This small window lets a mower's LED headlamp shine out between its two cameras.

- It fills a slot in a 3 mm thick face plate. The slot is 28 x 9 mm, with corners of 4.2 mm radius.
- Datum: the slot's centre on the plate's back plane. The lens is fitted from behind and must not be able to fall out forwards.
- The camera module's flat front is upright and lies 3.8 mm behind the datum; the plate leans back toward it by 0.6°. Its two barrels, 15 mm across, pass at 45 mm to either side.
- From outside it should look flush, with no moulding mark.
- It must pass white light, stand knocks from twigs, and be sealed against hose water.
- 50,000 are needed a year.

Clear polycarbonate passes the light and doesn't shatter when a twig hits it, and a simple two-plate mould makes it.

The lens is a plug with a flange behind. The plug stands 3 mm forward, which is the face plate's thickness, so its front is flush. At the flange it is 27.9 x 8.9 mm, which leaves 0.05 mm a side in the slot. The flange is 2 mm wider than the slot all round and 1.2 mm thick. It stops the lens from coming out forwards and gives the glue a flat ring to seal on, which the narrow gap round the plug couldn't do alone. It leaves 2.6 mm to the camera module and ends well short of the barrels.

The gate is on the flange's edge, which the plate hides.

The plug is hollow from behind. With a solid one the lens would be 3 + 1.2 = 4.2 mm thick in the middle, but it fills through the 1.2 mm flange, which would freeze about (4.2 / 1.2)² = 12 times sooner, so the front would sink or hold voids. The pocket is 25.5 x 6.5 mm and 3 mm deep, which leaves 1.2 mm at the front and sides, as thick as the flange, so that all of it freezes together. The edge of its floor has a radius of 0.5 mm, because a knock can start a crack in polycarbonate at a sharp inside corner.

All sides have 1° of draft, because straight ones would scuff on their way out of the mould. This takes 3 x tan 1° = 0.05 mm a side off the plug's front, where the gap in the slot is 0.1 mm.

CAD program (build123d, mm):

```python
"""Headlamp lens, drawn upright: its front faces -y, and z is up. The slot's centre on the plate's back plane lies at (0, 94, 248)."""

import math
from build123d import *

WALL = 3
HEAD_FRONT = 94
LENS_Z = 248
LENS_WALL = 1.2  # of the flange, and of the plug round its pocket


def rise(degrees):
    return math.tan(math.radians(degrees))


def oblong(x0, x1, y0, y1, r=0):
    return [(x1, y0, r), (x1, y1, r), (x0, y1, r), (x0, y0, r)]


def outline(corners, inset=0.0, z=0.0):
    """A closed wire through corners (x, y) or (x, y, radius), moved inward by inset."""
    points = [Vector(c[0], c[1], z) for c in corners]
    hand = math.copysign(1, sum(a.X * b.Y - b.X * a.Y for a, b in zip(points, points[1:] + points[:1])))
    bends = []
    for k, (point, corner) in enumerate(zip(points, corners)):
        come, go = (point - points[k - 1]).normalized(), (points[(k + 1) % len(points)] - point).normalized()
        turn = math.atan2(come.cross(go).Z, come.dot(go)) * hand
        inward = Vector(0, 0, hand).cross(come + go).normalized()
        point += inward * (inset / math.cos(turn / 2))
        r = max(corner[2] - math.copysign(1, turn) * inset, 0.3) if len(corner) > 2 and corner[2] else 0
        back = r * abs(math.tan(turn / 2))
        bends.append((point - come * back, point + inward * math.copysign(r / math.cos(turn / 2) - r, turn), point + go * back))
    edges = []
    for (start, middle, end), following in zip(bends, bends[1:] + bends[:1]):
        if (end - start).length > 1e-6:
            edges.append(Edge.make_three_point_arc(start, middle, end))
        edges.append(Edge.make_line(end, following[0]))
    return Wire(edges)


def prism(corners, z0, z1, inset=0.0, draft=1.0):
    """An outline drawn at z0 and extruded to z1; it narrows on the way by the draft, or widens if that is negative."""
    if not draft:
        return Solid.extrude(Face(outline(corners, inset, z0)), (0, 0, z1 - z0))
    return Solid.make_loft([outline(corners, inset, z0), outline(corners, inset + abs(z1 - z0) * rise(draft), z1)], ruled=True)


def along(profile, y0, y1, inset=0.0, draft=0.0):
    """A front view (x, z) extruded from y0 to y1."""
    return Plane.XZ * prism(profile, -y0, -y1, inset, draft)


def lamp_slot(gap=0.0):
    return oblong(-14 - gap, 14 + gap, LENS_Z - 4.5 - gap, LENS_Z + 4.5 + gap, 4.2 + gap)


back = HEAD_FRONT
# The pocket opens to the rear, and has a radius round its floor
pocket = along(lamp_slot(-0.05 - LENS_WALL), back + LENS_WALL, back - WALL + LENS_WALL, draft=1)
pocket = pocket.fillet(0.5, pocket.faces().sort_by(Axis.Y)[0].edges())
with BuildPart() as lens:
    add([along(lamp_slot(-0.05), back, back - WALL, draft=1), along(lamp_slot(2), back + LENS_WALL, back, draft=1)])
    add(pocket, mode=Mode.SUBTRACT)

result = lens.part
```
